A water flow meter stands upright beside a hopper. Its foot is held by the pipework; its top needs steadying, because a hose pulls there with up to 100 N when the machine is opened.

Use the machine's centre plane and the shaft axis as datum. The meter's axis is 235 mm out. Near its top it has a flat, square to the machine's length, with an M5 thread 100 mm above the shaft axis. The hopper wall, 4 mm steel, leans outwards by 32° from upright; at that height its outer face is 167 mm from the centre plane. The hose can pull along the machine.

Rain and washing water run over it. 300 a year.

One flat piece bridges the 68 mm from wall to screw, so no bend is needed: 4 mm mild steel, standing across the machine with its face against the meter's flat.

The worst pull is along the machine, across the thin direction. 100 N on 68 mm is 6.8 N m; with 44 mm of height that gives 58 MPa, a quarter of the yield.

The inner edge is cut to the wall's 32° lean. It therefore meets the hopper along its full 52 mm and can be welded without a gap. The outer end runs 25 mm past the screw. A plain 5.5 mm hole would give the M5 screw only 0.25 mm of play each way, too little for welding errors of 1 to 2 mm. The hole is therefore 9 mm, for 2 mm each way, with a large washer, 15 mm across, under the screw's head.

It is laser cut, welded to the hopper and powder coated along with it.

The part in OpenSCAD (millimetres):

```openscad
// Meter lug, drawn lying flat: x runs out from the centre plane, y up from the shaft axis.

$fn = 96;

AXIS_Z = 830;  // shaft axis above the floor; METER_SCREW_Z counts from the floor too
TROUGH_R = 85;
SLOPE = 32;
HOPPER_T = 4;
WATER_Y = 235;
BRACKET_T = 4;
METER_SCREW_Z = 930;

// How far out the hopper's sloping side stands at height z.
function reach(z) = (TROUGH_R + z * sin(SLOPE)) / cos(SLOPE);

z = METER_SCREW_Z - AXIS_Z;
foot = [for (h = [z + 22, z - 22]) [reach(h) + HOPPER_T / cos(SLOPE), h]];

linear_extrude(BRACKET_T)
    difference() {
        polygon(concat(foot, [[WATER_Y + 25, z - 22], [WATER_Y + 25, z + 22]]));
        translate([WATER_Y, z])
            circle(d = 9);  // M5 with 2 mm of play each way, under a 15 mm washer
    }
```
